In the greased track drive of a window cleaning robot, this wheel takes its motion from a brass worm and turns a steel shaft at 1/32 of the worm's speed; 100,000 are needed a year. The worm is right-handed with one start, module 0.6 and an 8 mm reference diameter, and its axis passes 13.6 mm from the shaft's. Measured along the shaft from the worm's axis, the 3.96 mm shaft has a flat 1.5 mm from its centre between -8.2 and 8.8 mm, bush flanges limit the room at -8.5 and 9 mm, and the case walls stand 10.6 mm from the shaft's centre; the teeth carry 10 N in a hard climb and 26 N at the motor's limit.

Acetal runs well against greased brass. One start and 1/32 ask for 32 teeth, which at module 0.6 gives a 19.2 mm pitch circle and fits the 13.6 mm distance. The tip circle is 20.4 mm, 0.4 mm clear of the case.

The teeth are 6 mm wide. At 26 N the root stress is about 26 / (6 x 0.6 x 0.36) = 20 MPa. They slant by 4.3 degrees to match the worm's lead but are not hollowed round it, so end play along the shaft does not disturb the mesh. I mould the blank and hob the teeth on its own bore, which keeps them true to the shaft.

The hub is 16.6 mm long and nearly fills the space between the bushes. The flat's end stops it at -8.2 mm and the far bush at 9 mm, which leaves the wheel 0.6 mm of end play on the shaft. Its flatted bore is tightest in the plane of the teeth and opens toward both ends for the core pins. A 2 mm web joins hub and rim and keeps the sections thin.

The model, in CadQuery:

```python
"""Worm wheel. Its teeth are slanted to the worm's lead. The shaft's axis is z, and the worm's axis passes at z = 16.5."""

import math
import cadquery as cq

DRAFT = 0.6  # degrees, on the hub
WORM_MODULE, WHEEL_TEETH, WHEEL_W, WHEEL_BACKLASH, WORM_D, WORM_PLANE = 0.6, 32, 6, 0.1, 8, 16.5
LEAD_ANGLE = math.degrees(math.atan(WORM_MODULE / WORM_D))
SHAFT_D = 3.96
SHAFT_FLAT = 1.5
SHAFT_STEP = 25.3
WHEEL_FROM = 8.3
WHEEL_TO = 24.9


def slope(degrees):
    return math.tan(math.radians(degrees))


def polar(r, degrees):
    return r * math.cos(math.radians(degrees)), r * math.sin(math.radians(degrees))


def peg(d, root, tip, draft=DRAFT):
    """A round boss on the axis: d across at the tip, wider toward the root."""
    way = 1 if tip > root else -1
    wide = d / 2 + abs(tip - root) * slope(draft)
    return cq.Solid.makeCone(wide, d / 2, abs(tip - root), cq.Vector(0, 0, root), cq.Vector(0, 0, way))


def gear_outline(module, teeth, addendum, dedendum, thinner, shift=0):
    """Involute teeth of 20 degrees, the first on +x. thinner is the backlash taken off each tooth; heights and shift are in modules."""
    pitch, thick = module * teeth / 2, module * (math.pi / 2 + 2 * shift * slope(20)) - thinner
    tip, root = pitch + (shift + addendum) * module, pitch + (shift - dedendum) * module
    base = pitch * math.cos(math.radians(20))
    involute = lambda r: math.tan(math.acos(base / r)) - math.acos(base / r)
    half = lambda r: math.degrees(thick / (2 * pitch) + involute(pitch) - involute(max(r, base)))
    start = max(root, base)
    middle = (start + tip) / 2
    outline = cq.Workplane("XY").moveTo(*polar(root, -half(root)))
    for k in range(teeth):
        a = k * 360 / teeth
        if start > root:
            outline = outline.lineTo(*polar(start, a - half(start)))
        outline = (
            outline.threePointArc(polar(middle, a - half(middle)), polar(tip, a - half(tip)))
            .threePointArc(polar(tip, a), polar(tip, a + half(tip)))
            .threePointArc(polar(middle, a + half(middle)), polar(start, a + half(start)))
        )
        if start > root:
            outline = outline.lineTo(*polar(root, a + half(root)))
        outline = outline.threePointArc(polar(root, a + 180 / teeth), polar(root, a + 360 / teeth - half(root)))
    return outline.close().val()


def flatted_bore(d, flat, z):
    y = math.sqrt((d / 2) ** 2 - flat**2)
    return (
        cq.Workplane("XY", origin=(0, 0, z))
        .moveTo(flat, y)
        .threePointArc((-d / 2, 0), (flat, -y))
        .close()
        .val()
    )


r, low = WORM_MODULE * WHEEL_TEETH / 2, WORM_PLANE - WHEEL_W / 2
twist = math.degrees(WHEEL_W * slope(LEAD_ANGLE) / r)

teeth = gear_outline(WORM_MODULE, WHEEL_TEETH, 1, 1.25, WHEEL_BACKLASH)
rim = cq.Solid.makeLoft(
    [
        teeth.moved(cq.Location(cq.Vector(0, 0, WORM_PLANE + s * WHEEL_W / 2), cq.Vector(0, 0, 1), s * twist / 2))
        for s in (-1, 1)
    ],
    True,
)
bore = cq.Solid.makeLoft(
    [
        flatted_bore(SHAFT_D + 0.04 - 2 * inset, SHAFT_FLAT + 0.02 - inset, z)
        for z, inset in [(WHEEL_FROM, -0.07), (WORM_PLANE, 0), (SHAFT_STEP, -0.09)]
    ],
    True,
)

result = (
    cq.Workplane(obj=rim)
    .cut(cq.Workplane(obj=peg(13.6, low, WORM_PLANE - 1, 3)))
    .cut(cq.Workplane(obj=peg(13.6, low + WHEEL_W, WORM_PLANE + 1, 3)))
    .union(cq.Workplane(obj=peg(7, WORM_PLANE, WHEEL_FROM)))
    .union(cq.Workplane(obj=peg(7, WORM_PLANE, WHEEL_TO)))
    .cut(cq.Workplane(obj=bore))
)
```
